The turret needs a sling point on its left side that also takes customers' accessories. The robot weighs 217 kg. Assume that the sling here may take all of it, pulling straight up.

Origin is midway between two M8 threads, 44 mm apart on a level line in a vertical pad; x runs toward the robot's front, z up. From z = 16 upward a motor's flat side stands only 2 mm behind the pad's plane. Its corner is hollowed from x = -21 to x = -43, which leaves over 20 mm for a hook. Accessories need four M8 threads at x = -33 and 37, z = -8 and 52. The hook needs a 36 mm eye. Outdoor transport happens, and we build 600 a year.

The motor leaves 2 mm behind most of this piece, so it has to be a flat plate, and the eye has to sit over the hollowed corner. I put it at x = -36, z = 145, where most of the opening has room behind it for the hook.

S235, 12 mm thick, is laser cut, then drilled and tapped in a jig and painted. The thickness gives the accessory threads one and a half diameters. At least 15 mm of metal stands beside the eye, so 2.13 kN makes only a few MPa there.

The mounting screws work harder. The pull is 36 mm off their middle: 2130 × 36 / 44 + 2130 / 2 = 2.8 kN on the nearer one, or 77 MPa of shear in an M8. That is safe, though the plate may slip within its 9 mm holes until it bears on the screws. The outline narrows upward from the pad to the eye with large radii. There is one more hole, of 18 mm, near the foot.

The model, in FreeCAD:

```python
"""Lifting plate. The brief's origin is at x = -22, y = 234 here, and its z is y here; z = 0 is the outer face, and z = 12 lies on the pad."""

import math
import FreeCAD as App
import Part
from FreeCAD import Vector

CLEAR = {3: 3.4, 4: 4.5, 5: 5.5, 6: 6.6, 8: 9, 10: 11, 12: 13.5}


def grid(across, high, centre):
    """The four corners of a rectangle."""
    return [(centre[0] + i * across / 2, centre[1] + j * high / 2) for i, j in ((-1, -1), (1, -1), (1, 1), (-1, 1))]


LIFT_THICK = 12
LIFT_EYE = (-58, 379)
LIFT_PLATE = [(44, 206, 4), (44, 286, 14), (-48, 452, 35), (-104, 372, 35), (-78, 322, 40), (-76, 206, 4)]
LIFT_SCREWS, LIFT_TAPS = [(0, 234), (-44, 234)], grid(70, 60, (-20, 256))


def chain(bends):
    """The face inside arcs (start, middle, end) and the lines between them."""
    edges = []
    for (start, middle, end), following in zip(bends, bends[1:] + bends[:1]):
        edges.append(Part.Arc(start, middle, end).toShape())
        edges.append(Part.LineSegment(end, following[0]).toShape())
    return Part.Face(Part.Wire(edges))


def outline(corners):
    """A polygon of corners (u, v, radius)."""
    bends = []
    for before, corner, after in zip(corners[-1:] + corners[:-1], corners, corners[1:] + corners[:1]):
        here = Vector(corner[0], corner[1], 0)
        back = (Vector(before[0], before[1], 0) - here).normalize()
        on = (Vector(after[0], after[1], 0) - here).normalize()
        half, split = back.getAngle(on) / 2, (back + on).normalize()
        radius = corner[2]
        reach = radius / math.tan(half)
        bends.append((here + back * reach, here + split * (radius * (1 / math.sin(half) - 1)), here + on * reach))
    return chain(bends)


def plate(sketch, thick, holes):
    """A flat blank with holes (points, diameter)."""
    blank = sketch.extrude(Vector(0, 0, thick))
    cutters = [Part.makeCylinder(d / 2, thick + 2, Vector(x, y, -1)) for points, d in holes for x, y in points]
    return blank.cut(cutters)


LIFT_HOLES = [(LIFT_TAPS, 8)]  # accessory threads, tap through

result = plate(outline(LIFT_PLATE), LIFT_THICK, [(LIFT_SCREWS, CLEAR[8]), ([LIFT_EYE], 36), ([(-22, 226)], 18)] + LIFT_HOLES)
Part.show(result)
```
